This rail joins two hinges in the middle of a folding ladder, where a leaning ladder bends most. The hinge pivots are 1,120 mm apart, and each hinge head needs the first 65 mm from its pivot.

From there a steel shank, 57.6 x 21.6 mm outside, reaches 59 mm into the rail at either end. Two 6.4 mm blind rivets per narrow side hold it, on the centre line, 13 and 38 mm from the rail's end. On half of the rails, the shank at one end has square-edged lugs on its narrow sides, which reach to 0.6 mm from its wide sides. The pivots lie on opposite narrow sides, 6.5 mm outside the shank, and neighbouring sections fold flat to those planes.

Four rungs, 30 mm square with 4 mm corners, pass through the wide sides at 280 mm pitch, the outer ones 75 mm from the ends. They are expanded in place.

Bending the deep way: 380 N m in use, about 1,040 once in test. Outdoor use, weight matters, 120,000 a year.

The rail is 1,120 - 2 x 65 = 990 mm long, sawn from an extrusion of 64 x 25 mm.

Bending the deep way is carried mostly by the narrow faces, so the metal goes there: 3 mm right across, against 1.5 mm in the wide faces. The rivet holes are in those same faces and leave the weakest section, 4,380 mm³. The test moment gives 1,040 N m / 4,380 = 237 MPa. That just stays under the 240 MPa proof stress of 6061-T6; with 6063-T6 the rail would take a set.

The bore is 58 x 22 mm, 0.4 mm more than the shank each way, with 1 mm corners. Each end has 6.6 mm rivet holes at 13 and 38 mm. The rung holes are 30.4 mm square and lie about the middle of the depth, where they cost only 3% of the bending strength. A shallow panel, 0.3 mm deep, runs along each wide face.

The model, in FreeCAD:

```python
"""Upper stile."""

import FreeCAD as App
import Part
from FreeCAD import Vector

PITCH, RUNGS = 280, 4
SECTION = RUNGS * PITCH  # pivot to pivot
STILE_D, STILE_T, STILE_R = 64, 25, 3
STILE_WALL, FLANGE_WALL = 1.5, 3
UPPER_BORE_R = 1  # clears the square-edged lugs of the shank
PANEL_W, PANEL_DEPTH = 44, 0.3
STILE_START = 65  # from the pivot
UPPER_L = SECTION - 2 * STILE_START
RUNG_AT = [PITCH / 2 + i * PITCH - STILE_START for i in range(RUNGS)]
RIVET_AT = (13, 38)
RIVET_HOLE = 6.6
UPPER_RIVETS = [*RIVET_AT, *[UPPER_L - x for x in RIVET_AT]]
RUNG, RUNG_R, RUNG_PLAY = 30, 4, 0.2  # the play is taken up when the rung is expanded

X, Y, Z = Vector(1, 0, 0), Vector(0, 1, 0), Vector(0, 0, 1)


def rounded_box(length, width, height, corner, axis, radius):
    """Box with the edges along the axis rounded."""
    box = Part.makeBox(length, width, height, corner)
    edges = [e for e in box.Edges if abs(e.tangentAt(e.FirstParameter).dot(axis)) > 0.99]
    return box.makeFillet(radius, edges)


bore_d, bore_t = STILE_D - 2 * FLANGE_WALL, STILE_T - 2 * STILE_WALL
bore = rounded_box(
    UPPER_L, bore_d, bore_t, Vector(0, -bore_d / 2, -bore_t / 2), X, UPPER_BORE_R
)

panel_points = [
    Vector(0, -PANEL_W / 2 - 2 * PANEL_DEPTH, STILE_T / 2),
    Vector(0, PANEL_W / 2 + 2 * PANEL_DEPTH, STILE_T / 2),
    Vector(0, PANEL_W / 2, STILE_T / 2 - PANEL_DEPTH),
    Vector(0, -PANEL_W / 2, STILE_T / 2 - PANEL_DEPTH),
]
panel = Part.Face(Part.makePolygon(panel_points + panel_points[:1])).extrude(X * UPPER_L)

rung_hole = RUNG + 2 * RUNG_PLAY
rungs = [
    rounded_box(
        rung_hole, rung_hole, 2 * STILE_T,
        Vector(x - rung_hole / 2, -rung_hole / 2, -STILE_T),
        Z, RUNG_R + RUNG_PLAY,
    )
    for x in RUNG_AT
]

rivets = [
    Part.makeCylinder(RIVET_HOLE / 2, 2 * STILE_D, Vector(x, -STILE_D, 0), Y)
    for x in UPPER_RIVETS
]

result = rounded_box(
    UPPER_L, STILE_D, STILE_T, Vector(0, -STILE_D / 2, -STILE_T / 2), X, STILE_R
)
for tool in [panel, panel.mirror(Vector(0, 0, 0), Z), bore, *rungs, *rivets]:
    result = result.cut(tool)

Part.show(result)
```
